We need the fore-and-aft member at each side of a sensor rig's base: 24 a year, one design for both sides.

Datum: the centre of its rear end. A 35 mm square crosspiece butts against its inboard face, centred 17.5 mm ahead of the datum, and offers an M8 thread in the middle of its end. At the front, 537 mm from the datum, the part meets the flat rear face of an upright, through which one M8 screw arrives on the centre line.

A flash lamp's foot stands on top, at a place the fitter chooses. It has a tongue and an M6 nut for an 8 mm slot. A corner bracket at the front uses the same nut, 42 mm behind the upright.

Jolts bend the part with up to 80 N m at its front end. Rain and spray dust reach it.

A lamp foot that can go anywhere wants a continuous slot, so this is a length of 35 x 35 slotted profile in 6063-T6, sawn square to 537 mm. No tool has to be made for it. Its section modulus is about 3,200 mm3, and 80 N m gives only 25 MPa.

At the front the profile's own 6.8 mm core is tapped M8, 24 mm deep, for the upright's screw. At the rear a 9 mm hole crosses the rail, 17.5 mm from the end, for the screw into the crosspiece. Its outboard mouth is counterbored 14 mm wide and 11 mm deep. The screw head then sits on solid metal at the slot's floor and doesn't pull on the thin lips.

Slots on all four faces let the same piece turn over for the other side, where the counterbore again faces outward.

The part in CadQuery (millimetres):

```python
"""Side rail: z runs forward from the centre of its rear end, and +y faces outboard."""

import cadquery as cq

PROFILE, SLOT, LIP, SLOT_DEPTH, CAVITY, CORE = 35, 8.2, 2.5, 11, 16.4, 6.8  # slot 8 profile, core for M8
HALF, SINK_D = PROFILE / 2, 14  # counterbore of an end screw, down to the slot's floor
REAR_FRAME_Y = -269.5
FRONT_FRAME_Y = 267.5
CLEAR = {3: 3.4, 4: 4.5, 5: 5.5, 6: 6.6, 8: 9, 10: 11}


def both(points):
    """Points of the right half, and their mirror images in reverse order."""
    return [*points, *[(-p[0], *p[1:]) for p in reversed(points) if p[0]]]


def slotted_bar(length):
    """The rig's profile along z."""
    floor, roof = HALF - SLOT_DEPTH, HALF - LIP
    groove = [(SLOT / 2, HALF + 1), (SLOT / 2, roof), (CAVITY / 2, roof), (CAVITY / 2, floor + 3.4), (CAVITY / 2 - 3.4, floor)]
    bar = (
        cq.Workplane("XY")
        .rect(PROFILE, PROFILE)
        .extrude(length)
        .edges("|Z")
        .fillet(2)
        .faces(">Z")
        .workplane(origin=(0, 0, length))
        .rarray(10.2 + 15.5, 10.2 + 15.5, 2, 2)
        .rect(15.5 - 10.2, 15.5 - 10.2)
        .cutThruAll()
        .faces(">Z")
        .workplane(origin=(0, 0, length))
        .hole(CORE)
    )
    cutter = cq.Workplane("XY").polyline(both(groove)).close().extrude(length)
    for k in range(4):
        bar = bar.cut(cutter.rotate((0, 0, 0), (0, 0, 1), 90 * k))
    return bar


SIDE_RAIL_Y = (REAR_FRAME_Y - HALF, FRONT_FRAME_Y - HALF)
length = SIDE_RAIL_Y[1] - SIDE_RAIL_Y[0]
diameter = CLEAR[8]

result = (
    slotted_bar(length)
    # the front end's core takes an M8 screw
    .copyWorkplane(cq.Workplane("XY", origin=(0, 0, length)))
    .hole(8, 24)
    # end screw, sunk from the outboard face
    .copyWorkplane(cq.Workplane("ZX", origin=(0, HALF, 0)))
    .pushPoints([(HALF, 0)])
    .cboreHole(diameter, SINK_D, SLOT_DEPTH, PROFILE)
)
```
